A rodless air piston in a parallel gripper is a plain bar with a separate head on each end. Design the head. Distances run from the bar's end face.

- Bore: 32 mm H8, up to 8 bar on the head's outer face, none behind the seal.
- Bar: 31 mm diameter. Its end has a 12 mm pilot seat 4.5 mm deep, a 14.6 × 0.8 mm recess for an O-ring 12 × 1, and a central M4 thread.
- The head carries a piston seal 32 × 24 × 3.25 mm and a guide band 1.5 mm thick and 4 mm wide.
- At the end of stroke the outer face lands on a buffer ring, 16 mm outside and 10 mm inside.
- Up to 15 mm of length is free outside the bar.
- Fitters must draw the head out from its outer side while the bar stays put.
- 5 to 80 °C, greased. 1,600 a year.

Pressure only pushes the head onto the bar: 0.8 MPa × 804 mm² = 643 N. One central M4 screw is therefore enough, and the head can be a fully round part, turned from aluminium bar.

I make it 13.5 mm long and 31.6 mm in diameter, so 0.2 mm all round keeps metal off the bore and the band does the guiding. The seal sits nearest the pressure, in a groove 3.5 mm wide with a 24 mm root. The band follows in a 4.2 mm groove with a 29 mm root. A pilot 4 mm long, 0.03 mm under its seat, centres the head, and the O-ring around it stops air that comes down the screw hole.

The screw's head is sunk 8 mm deep. I tap the mouth of that counterbore M10, so any M10 screw becomes a puller. M10 is also the largest thread that leaves the whole buffer ring a solid face to land on. Pilot, shoulder and grooves are turned in one holding, so they run true to each other.

The model, in CadQuery:

```python
"""Piston head. Its outer face is at z = 0, and the bar's end face is at z = -13.5."""

import cadquery as cq

CORE = {2: 1.6, 3: 2.5, 4: 3.3, 5: 4.2, 8: 6.8, 10: 8.5}
CLEAR = {2: 2.4, 3: 3.4, 4: 4.5, 5: 5.5}
HEAD_D, HEAD_L, HEAD_LEAD, HEAD_SINK, PULLER_TAP = 31.6, 13.5, 0.8, 8, 5.5
PILOT_D = 12
PILOT_L = 4
PILOT_PLAY = 0.03
SEAL_ROOT, SEAL_GROOVE, SEAL_AT = 24, 3.5, 2.2
BAND_ROOT, BAND_GROOVE, BAND_AT = 29, 4.2, 7.2


r, pilot, end = HEAD_D / 2, (PILOT_D - PILOT_PLAY) / 2, HEAD_L + PILOT_L
outline = [(0, 0), (r - HEAD_LEAD, 0), (r, HEAD_LEAD)]
for at, wide, root in ((SEAL_AT, SEAL_GROOVE, SEAL_ROOT), (BAND_AT, BAND_GROOVE, BAND_ROOT)):
    outline += [(r, at), (root / 2, at), (root / 2, at + wide), (r, at + wide)]
outline += [(r, HEAD_L - HEAD_LEAD), (r - HEAD_LEAD, HEAD_L), (pilot, HEAD_L), (pilot, end - HEAD_LEAD), (pilot - HEAD_LEAD, end), (0, end)]
head = (
    cq.Workplane("XZ")
    .polyline([(x, -deep) for x, deep in outline])
    .close()
    .revolve(360, (0, 0, 0), (0, 1, 0))
)
# the screw's counterbore is tapped M10, to draw the head for a new seal
for d, deep in ((10, PULLER_TAP), (CORE[10], HEAD_SINK), (CLEAR[4], end)):
    head = head.faces(">Z").workplane(origin=(0, 0, 0)).hole(d, deep)

result = head
```
